Design the case of a small DC motor, open at the rear. Heights count from its rim, angles from the brush holder's key.

- Host: face at 18 mm; 6 mm pilot hole, chamfered 0.5, for a boss 1.5 high. M1.7 x 0.35 screws on a 15 mm circle, every 60 degrees from 30, enter 1.3 to 1.5.
- Front bush: 5.02 across, from 17.2 to 19.2, held tight.
- Magnet ring: 22.55 across when free, 11.5 long, top at 16.95. It must wedge and stop there. The case returns 10.5 µWb on each side.
- Rear cover: 23.35 disc, 0.6 thick, inner face at 1.2. It must stay in under 30 N from inside.
- Key: 8.8 wide, from 1.2 to 2.5, out to radius 12.
- The rotor turns below 16.2, except for a hub 5 across.

Room: 27 mm across. Dry indoor air. 2,000,000 a year.

The case is bearing housing, flux path and frame at once, so I draw it in one piece from 0.8 mm electro-galvanised DC01. Over the magnet's length the wall carries 10.5 µWb / (0.8 × 11.5 mm²) = 1.1 T.

The boss is drawn to 5.96 mm, which leaves room for swelling when the bush is pressed into its 5 mm seat. Collars extruded inward by 0.4 mm make the six threads 1.1 mm long; the bare wall would give 0.7.

The 22.4 mm bore squeezes the magnet by 0.15, and two dimples in the floor stop it. At the rim the wall is ironed to 0.5 mm up to a square shoulder at 1.2. The cover seats there, under four folded lugs 1.6 mm wide. The two beside the notch take 10.9 N each, about 140 MPa at their roots.

A 9 mm notch takes the key. The face also has a plain 1.5 mm index hole.

The model, in FreeCAD:

```python
"""Can."""

import math

import FreeCAD as App
import Part
from FreeCAD import Vector

CAN_D = 24
CAN_H = 18
CAN_T = 0.8
CAN_BORE = CAN_D - 2 * CAN_T
CAN_EDGE_R = 1.3
PILOT_D = 6  # the hole in the host's plate
BOSS_D = PILOT_D - 0.04  # it still enters once the pressed bearing has swelled it
BOSS_H = 1.5
BOSS_ROOT_R = 0.4
BOSS_LIP = 0.1
SEAT_MOUTH_R = 0.5  # leads the bearing into the boss
RELIEF_D, RELIEF_DEPTH = 11.7, 0.05  # the sizing die sinks the face round the boss, so that the motor seats at its screws
LIP_Z = CAN_H + BOSS_H
SKIRT_H, SKIRT_STEP = 2.5, 0.2  # the sized band at the rim stands a little proud
SKIRT_D = CAN_D + 2 * SKIRT_STEP
FUNNEL_Z, FUNNEL_H = 2.1, 0.8  # inside, its step is a cone that leads the magnet in
RIM_T, RIM_LEAD = 0.5, 0.15  # the rim is ironed thinner, up to a square shoulder on which the rear plate seats
RIM_BORE = SKIRT_D - 2 * RIM_T
SCREWS, SCREW_FIRST, SCREW_PCD = 6, 30, 15
SCREW_D = 1.7
SCREW_MOUTH_D = 1.9
BURR_D, BURR_H = 2.5, 0.4  # the hole's metal is extruded into a collar: three pitches of thread, stronger than the screw
INDEX_D, INDEX_R, INDEX_ANGLE = 1.5, 9, -60
DIMPLE_D, DIMPLE_DEPTH, DIMPLE_R, DIMPLE_ANGLE = 2, 0.3, 8.7, 60
DIMPLE_BALL_R = (DIMPLE_D**2 / 4 + DIMPLE_DEPTH**2) / (2 * DIMPLE_DEPTH)
DIMPLE_BALL_Z = CAN_H - DIMPLE_DEPTH + DIMPLE_BALL_R
NOTCH_W = 9  # takes the brush holder's key, which times the brushes
NOTCH_H = SKIRT_H + SKIRT_STEP
STAKES, STAKE_FIRST, STAKE_SPAN = 4, 72, 216
STAKE_W, STAKE_H = 1.6, 0.6
STAKE_IN, STAKE_T = 0.4, 0.5
FIT = 0.05  # play of a stamping in its seat
SEAT_D = 5  # the bearing's seat, sized in the die
PLATE_T = 0.6
PLATE_Z = STAKE_H
SHOULDER_Z = PLATE_Z + PLATE_T  # the stakes clamp the plate steel on steel


def around(shape, count, first, step):
    """Copies of a shape, turned about the can's axis."""
    return [shape.rotated(Vector(0, 0, 0), Vector(0, 0, 1), first + i * step) for i in range(count)]


def can_section():
    """Half section of the drawn cup, from its ironed rim to the lip of its ironed boss."""
    outer, inner, boss, band, floor = CAN_D / 2, CAN_BORE / 2, BOSS_D / 2, SKIRT_D / 2 - CAN_T, CAN_H - RELIEF_DEPTH
    seat = SEAT_D / 2
    # x, z and the radius of each corner; the rounded ones are square
    outline = [
        (RIM_BORE / 2 + RIM_LEAD, 0, 0),
        (SKIRT_D / 2, 0, 0),
        (SKIRT_D / 2, SKIRT_H, 0),
        (outer, NOTCH_H, 0),
        (outer, CAN_H, CAN_EDGE_R),
        (RELIEF_D / 2, CAN_H, 0),
        (RELIEF_D / 2 - RELIEF_DEPTH, floor, 0),
        (boss, floor, BOSS_ROOT_R),
        (boss, LIP_Z - BOSS_LIP, 0),
        (boss - BOSS_LIP, LIP_Z, 0),
        (seat + BOSS_LIP, LIP_Z, 0),
        (seat, LIP_Z - BOSS_LIP, 0),
        (seat, CAN_H - CAN_T, SEAT_MOUTH_R),
        (inner, CAN_H - CAN_T, CAN_EDGE_R - CAN_T),
        (inner, FUNNEL_Z + FUNNEL_H, 0),
        (band, FUNNEL_Z, 0),
        (band, SHOULDER_Z, 0),
        (RIM_BORE / 2, SHOULDER_Z, 0),
        (RIM_BORE / 2, RIM_LEAD, 0),
    ]
    points = [Vector(x, 0, z) for x, z, r in outline]
    edges = []
    last = points[-1]
    for i, (x, z, r) in enumerate(outline):
        point = points[i]
        if r:
            back = (points[i - 1] - point).normalize()
            ahead = (points[i + 1] - point).normalize()
            start, end = point + back * r, point + ahead * r
            middle = point + (back + ahead) * (r * (1 - math.sqrt(0.5)))
            edges.append(Part.LineSegment(last, start).toShape())
            edges.append(Part.Arc(start, middle, end).toShape())
            last = end
        else:
            edges.append(Part.LineSegment(last, point).toShape())
            last = point
    return Part.Face(Part.Wire(edges))


staked = True

can = can_section().revolve(Vector(0, 0, 0), Vector(0, 0, 1), 360)

# the balls that press the dimples; grown by the thickness, their caps are the bumps inside
ball_place = Vector(DIMPLE_R, 0, DIMPLE_BALL_Z)
bump_r = DIMPLE_BALL_R + CAN_T
bump_top = math.degrees(math.asin((CAN_H - CAN_T / 2 - DIMPLE_BALL_Z) / bump_r))
bump = Part.makeSphere(bump_r, ball_place, Vector(0, 0, 1), -90, bump_top, 360)
dent = Part.makeSphere(DIMPLE_BALL_R, ball_place)
burr = Part.makeCylinder(BURR_D / 2, BURR_H, Vector(SCREW_PCD / 2, 0, CAN_H - CAN_T - BURR_H))
can = can.multiFuse(around(bump, 2, DIMPLE_ANGLE, 180) + around(burr, SCREWS, SCREW_FIRST, 360 / SCREWS)).removeSplitter()
can = can.cut(around(dent, 2, DIMPLE_ANGLE, 180))

screw_place, down = Vector(SCREW_PCD / 2, 0, CAN_H), Vector(0, 0, -1)
screw_hole = Part.makeCylinder(SCREW_D / 2, 2 * CAN_T + BURR_H, screw_place, down)
screw_mouth = Part.makeCone(SCREW_MOUTH_D / 2, 0, SCREW_MOUTH_D / 2, screw_place, down)
index_hole = Part.makeCylinder(INDEX_D / 2, 2 * CAN_T, Vector(INDEX_R, 0, CAN_H), down)
can = can.cut(around(screw_hole, SCREWS, SCREW_FIRST, 360 / SCREWS) + around(index_hole, 1, INDEX_ANGLE, 0))
can = can.cut(around(screw_mouth, SCREWS, SCREW_FIRST, 360 / SCREWS))
can = can.cut(Part.makeBox(CAN_D, NOTCH_W, NOTCH_H, Vector(0, -NOTCH_W / 2, 0)))

if staked:  # a chisel folds four lugs of the rim in under the rear plate; each keeps its whole root and its volume
    stake_step = STAKE_SPAN / (STAKES - 1)
    tip, foot = RIM_BORE / 2 - STAKE_IN, (2 * RIM_T * STAKE_H - RIM_LEAD**2) / STAKE_T - RIM_T - STAKE_IN
    slot = Part.makeBox(CAN_D, STAKE_W, STAKE_H, Vector(0, -STAKE_W / 2, 0))
    can = can.cut(around(slot, STAKES, STAKE_FIRST, stake_step))
    side = -STAKE_W / 2
    lug = Part.Face(Part.makePolygon([
        Vector(tip, side, STAKE_H - STAKE_T),
        Vector(tip + foot, side, STAKE_H - STAKE_T),
        Vector(SKIRT_D / 2 - FIT, side, STAKE_H),
        Vector(tip, side, STAKE_H),
        Vector(tip, side, STAKE_H - STAKE_T),
    ])).extrude(Vector(0, STAKE_W, 0))
    can = can.multiFuse(around(lug, STAKES, STAKE_FIRST, stake_step))

result = can.removeSplitter()
Part.show(result)
```
